A tap's rubber seat washer, 9.5 mm across and 2 mm thick, needs a carrier that keeps it flat on the stem and from being washed off. The datum is the washer's sealing face: 2 mm behind it the stem's 3.6 mm spigot ends in a shoulder with an M2.5 tail and a lock nut; in front, a 5.4 mm lip presses on the washer, and the brass face round that lip is 0.7 mm away when the valve is shut. If someone pulls the button, the carrier and not the rubber should take the pull on that face. It works in a 13 mm chamber through which 1.5 L/min of drinking water flows; 3,000 a year.

It is a small cup, turned from 316 bar and recessed from its open end. The recess matches the washer, 9.5 x 2 mm, and a rim narrows the mouth to 8.5 mm, so 0.5 mm of steel holds the rubber's edge all round. The mouth still clears the lip by 1.55 mm a side.

The rim stands 0.5 mm in front of the sealing face. In normal use it stays 0.2 mm off the brass, so the washer alone seals. At 5 bar the lip is already 0.2 mm into the rubber; a pull sinks it to 0.4 mm, then the rim lands and takes the rest.

The floor is 1.5 mm thick with a 2.6 mm hole, and the nut clamps it on the spigot's shoulder. The outside is 11.2 mm, which leaves a 0.9 mm ring, 34 mm², for the water in the chamber.

The model, in CadQuery:

```python
"""Seat cup."""

import cadquery as cq

SEAT_WASHER_D = 9.5
SEAT_WASHER_T = 2
SEAT_CUP_D, SEAT_CUP_FLOOR, SEAT_CUP_HOLE = 11.2, 1.5, 2.6
SEAT_CUP_MOUTH, SEAT_CUP_RIM = 8.5, 0.5  # the rim keeps the washer in; it stands 0.2 off the brass round the lip when the valve is shut, and takes a pull on the button

cup = (
    cq.Workplane("XY", origin=(0, 0, SEAT_CUP_RIM))
    .circle(SEAT_CUP_D / 2)
    .extrude(-(SEAT_CUP_RIM + SEAT_WASHER_T + SEAT_CUP_FLOOR))
    .faces(">Z")
    .workplane()
    .cboreHole(SEAT_CUP_HOLE, SEAT_CUP_MOUTH, SEAT_CUP_RIM)
)
washer = cq.Workplane("XY").circle(SEAT_WASHER_D / 2).extrude(-SEAT_WASHER_T)

result = cup.cut(washer)
```
